Between the two wheels of a balancing robot, something has to hold two separate bearing housings in line and take the wheels' tilting moment from one to the other. The housings face each other, their flanges 86 mm apart. From each flange a spigot of 18.97 mm, 23 mm long, points inward. Three M3 screws on a 12.5 mm radius, at 45°, 135° and 225° anticlockwise as seen from that end, reach 6.65 mm past the flange, and a 3 mm dowel at 315° reaches 4.5 mm. A step landing lifts one tyre with 180 N, 49 mm outside the flange. A cover plate lies 16 mm below the axis, and circuit boards come within 25 mm of it in front and behind. One a year, for indoor use.

What matters is that both spigots share one axis. A single 19 mm bore, reamed from end to end in one pass, does that without any adjustment, so the piece is a length of 6061 square bar faced to 86 mm.

The bar is 25.4 mm square. Its lower face then clears the cover by 16 − 12.7 = 3.3 mm, and the M3 threads, 8.8 mm from the middle each way, keep 2.4 mm of metal to the outside and 1.5 mm to the bore.

The landing puts 180 × 49 = 8.8 N m into the end. Over the bored section that is about 4 MPa, so strength doesn't set the size; the screws do.

The M3 threads are 8 mm deep for 6.65 mm of screw. The dowel's hole is 3.3 mm wide and 6 deep, so it never holds the flange off the end face. Chamfers at both mouths lead the spigots in.

The part in OpenSCAD (millimetres):

```openscad
// Axle block. Square bar, bored through in one setting: it keeps the two bearing housings in line, and carries the wheels' tilting moment from one to the other.
//
// The origin is in the middle of the bore, z runs along it and y is up. The holes' angles start level, on the right as one faces each end.

$fn = 96;
eps = 0.01;

M3_DRILL = 2.5;
M3_DEPTH = 8;
M3_PILOT_DEPTH = 10.5;
DOWEL_L = 12;
DOWEL_SLIP = 3.3;
BORE_LEAD = 0.5;
PLATE_X = 46;
HOUSING_D = 19;
HOUSING_FLANGE_T = 3;
HOUSING_SCREW_R = 12.5;
BLOCK_W = 25.4;
BLOCK_L = 2 * (PLATE_X - HOUSING_FLANGE_T);

function polar(radius, angle) = [radius * cos(angle), radius * sin(angle)];

HOUSING_SCREWS = [for (a = [45, 135, 225]) polar(HOUSING_SCREW_R, a)];
HOUSING_DOWEL = polar(HOUSING_SCREW_R, 315);

// Blind hole down from z = 0
module hole(d, depth) {
    translate([0, 0, -depth]) cylinder(d = d, h = depth + eps);
}

// 90 degree countersink, radius r at z = 0
module countersink(r) {
    translate([0, 0, -r]) cylinder(r1 = 0, r2 = r + eps, h = r + eps);
}

module end_holes() {
    countersink(HOUSING_D / 2 + BORE_LEAD);
    for (p = HOUSING_SCREWS) translate(p) {
        hole(3, M3_DEPTH);  // M3
        hole(M3_DRILL, M3_PILOT_DEPTH);
    }
    translate(HOUSING_DOWEL) {
        hole(DOWEL_SLIP, DOWEL_L / 2);
        countersink(DOWEL_SLIP / 2 + 0.3);
    }
}

difference() {
    cube([BLOCK_W, BLOCK_W, BLOCK_L], center = true);
    cylinder(d = HOUSING_D, h = BLOCK_L + 2 * eps, center = true);
    for (turn = [0, 180])
        rotate([0, turn, 0]) translate([0, 0, BLOCK_L / 2]) end_holes();
}
```
